In a robot's levelling linkage, this rod keeps a crank at the elbow parallel to a fixed post. It joins two parallel pins whose distance must equal the arm's 640 mm, since any difference tilts the load. On each pin sits a pair of 17 × 35 × 10 mm sealed ball bearings with a 4 mm spacer between. The stack begins 11 mm from the face of the neighbouring link, and a 5 mm high nut follows it. A cap with four M4 screws on a 44 mm circle closes each end on the nut's side. On the other side a plastic dust ring, 5.5 mm thick, is pressed 4 mm deep into a 30 mm bore.

The links swing by 93°. The worst load is a push of 3.9 kN along the rod, when the arm is driven into a stop. It works indoors, and 300 a year are wanted.

A push of 3.9 kN over 640 mm makes this a strut, so buckling sizes it. I cast it in A356 with a web 28 mm high and 18 mm thick, and sink a 3 mm panel into each side. About 7,200 mm⁴ remains across the thin direction, and π² × 72,000 × 7,200 / 640² gives 12.5 kN, 3.2 times the load.

The web flares into two eyes, 34 mm long. Each has a 5 mm shoulder, then room for the 24 mm bearing stack and the 5 mm nut. The seat is 0.02 mm under the bearing's 35 mm, because the outer rings are the tight ones here. The shoulder lies 6 mm clear of the neighbouring link.

Both eyes are bored in one set-up from the same side, since their distance sets the level of the load.

The model, in CadQuery:

```python
"""Rear rod. The origin is the middle of the lower eye, and x runs to the upper eye. The caps lie toward -Z; the neighbouring links' faces are at z = 23."""

from math import asin, atan2, cos, hypot, radians, sin, tan
import cadquery as cq

DRAFT = 1.2
LEAD_IN = 0.8
SEAT_GRIP = 0.02
SCREW_D = 4
SCREW_DEEP = 13
PITCH = 0.7
TAP_DRILL = 3.3
ARM = 640
ROD_EYE_D = 57
ROD_EYE_LONG = 34
PIVOT_BEARING = (17, 35, 10)
ROD_SHOULDER = 5
CAP_CIRCLE = 44
ROD_THROAT = 30
ROD_HIGH = 28
ROD_THICK = 18
ROD_FLARE = 250
ROD_RIM = 4
ROD_BLEND = 5
PANEL_DEEP = 3


def outline(circles, z, inset=0.0):
    """The wire round a run of circles and their common tangents, at height z."""
    circles = [(x, y, r - inset) for x, y, r in circles]
    runs = []
    for (x0, y0, r0), (x1, y1, r1) in zip(circles, circles[1:] + circles[:1]):
        a = atan2(y1 - y0, x1 - x0) - asin((r1 - r0) / hypot(x1 - x0, y1 - y0))
        runs.append(((x0 + r0 * sin(a), y0 - r0 * cos(a)), (x1 + r1 * sin(a), y1 - r1 * cos(a))))
    path = cq.Workplane("XY", origin=(0, 0, z)).moveTo(*runs[0][0])
    for (_, end), (after, _) in zip(runs, runs[1:] + runs[:1]):
        path = path.lineTo(*end).tangentArcPoint(after, relative=False)
    return path.close().val()


def slab(circles, z0, z1, parting, draft=DRAFT):
    """An outline from z0 to z1, drafted away from its parting."""
    levels = [z0, parting, z1] if z0 < parting < z1 else [z0, z1]
    wires = [outline(circles, z, abs(z - parting) * tan(radians(draft))) for z in levels]
    return cq.Workplane(obj=cq.Solid.makeLoft(wires, True))


def turned(profile):
    """A profile of (diameter, z), revolved."""
    return (
        cq.Workplane("XZ")
        .polyline([(d / 2, z) for d, z in profile])
        .close()
        .revolve(360, (0, 0, 0), (0, 1, 0))
    )


def collar(d, z, radius):
    """The blend round the foot of a boss that stands on a face at z."""
    torus = cq.Solid.makeTorus(d / 2 + radius - 0.1, radius, cq.Vector(0, 0, z + radius - 0.1), cq.Vector(0, 0, 1))
    return (
        cq.Workplane("XY", origin=(0, 0, z - 1))
        .circle(d / 2 + radius)
        .extrude(radius + 1)
        .cut(cq.Workplane(obj=torus))
    )


half = ROD_THICK / 2
eye_half = ROD_EYE_LONG / 2
flare = ROD_HIGH / 2 + ROD_FLARE

# A ribbed web that flares into two eyes
shape = [
    (0, 0, 24),
    (105, -flare, -ROD_FLARE),
    (ARM - 105, -flare, -ROD_FLARE),
    (ARM, 0, 24),
    (ARM - 105, flare, -ROD_FLARE),
    (105, flare, -ROD_FLARE),
]
rod = slab(shape, -half, half, 0).faces("<Z or >Z").edges().fillet(2)

# A shallow panel in both sides of the web
panel = (
    slab([(x, 0, ROD_HIGH / 2 - ROD_RIM) for x in (43, ARM - 43)], half - PANEL_DEEP, half + 1, half + 1, 25)
    .faces("<Z")
    .edges()
    .fillet(2.5)
)
rod = rod.cut(panel).cut(panel.mirror("XY"))

# The eyes and the blends round their feet
flank = slab([(x, y, r - 2.6) for x, y, r in shape], half - 2, eye_half, half - 2)
eye_end = ROD_EYE_D - 2 * eye_half * tan(radians(3))
eye = turned([(0, -eye_half), (eye_end, -eye_half), (ROD_EYE_D, 0), (eye_end, eye_half), (0, eye_half)])
for x in (0, ARM):
    blend = collar(ROD_EYE_D - 3, half, ROD_BLEND).translate((x, 0, 0)).intersect(flank)
    rod = rod.union(blend).union(blend.mirror("XY")).union(eye.translate((x, 0, 0)))

# Stepped bearing bore, from its mouth at z = 0 upward
seat_d = PIVOT_BEARING[1] - SEAT_GRIP
seat_deep = ROD_EYE_LONG - ROD_SHOULDER
bore = turned([
    (0, 0),
    (seat_d + 2 * LEAD_IN, 0),
    (seat_d, LEAD_IN),
    (seat_d, seat_deep),
    (ROD_THROAT + 2 * LEAD_IN, seat_deep),
    (ROD_THROAT, seat_deep + LEAD_IN),
    (ROD_THROAT, ROD_EYE_LONG + 4),
    (0, ROD_EYE_LONG + 4),
])

# Tapped hole for a cap screw; the drill goes deeper than the thread
drilled = SCREW_DEEP + 2 * PITCH
screw = turned([
    (0, 0),
    (SCREW_D, 0),
    (SCREW_D, SCREW_DEEP),
    (TAP_DRILL, SCREW_DEEP),
    (TAP_DRILL, drilled),
    (0, drilled + 0.3 * TAP_DRILL),
])

r = CAP_CIRCLE / 2
for x in (0, ARM):
    rod = rod.cut(bore.translate((x, 0, -eye_half)))
    for dx, dy in [(r, 0), (0, r), (-r, 0), (0, -r)]:
        rod = rod.cut(screw.translate((x + dx, dy, -eye_half)))

result = rod
```
